The machine's stand, side panels, doors, arm and couch need protective earth points: 11 per machine, 66 a year. Please design that point.

It goes on steel between 2 mm sheet and 25 mm plate, all of it painted about 80 µm thick after fabrication. The wire, up to 6 mm², ends in a ring terminal for M6, held by an M6 x 12 cap screw. Contact must stay bare and free of rust for the machine's life, indoors, and technicians will undo it for testing. On doors and panels only the inner face is accessible, and nothing may show outside. There is no mechanical load beyond tightening the screw and the tug of the wire.

Thin sheet can't hold an M6 thread, and painted steel makes a poor contact. A separate boss welded to the inner face solves both.

I use 304 stainless round bar, 20 mm across, sawn 24 long. Its end face needs no paint, so it is masked and stays bare without rusting. The 20 mm face is wider than an M6 terminal, which therefore lies flat on metal.

The M6 thread is 15 deep, so the 12 mm screw clamps before it bottoms. The hole is blind: with the drill's point it ends about 4.5 mm above the foot, so it never breaks into the weld or through a door's skin. One sawn length and one tapped hole suit every place.

The part in OpenSCAD (millimetres):

```openscad
// Earth boss.

$fn = 96;

PITCH = 1;              // M6
EARTH_BOSS = [20, 24];  // diameter, length
THREAD = 6;
eps = 0.01;

// Blind thread, with the core drilled three pitches deeper.
module tapped(d, depth) {
    core = (d - PITCH) / 2;
    floor_z = -depth - 3 * PITCH;
    rotate_extrude()
        polygon([
            [0, eps],
            [d / 2, eps],
            [d / 2, -depth],
            [core, -depth],
            [core, floor_z],
            [0, floor_z - 0.6 * core]
        ]);
}

// A round bar along z, tapped at its top.
module post(d, length, thread) {
    difference() {
        cylinder(d = d, h = length);
        translate([0, 0, length])
            tapped(thread, 2.5 * thread);
    }
}

post(EARTH_BOSS[0], EARTH_BOSS[1], THREAD);
```
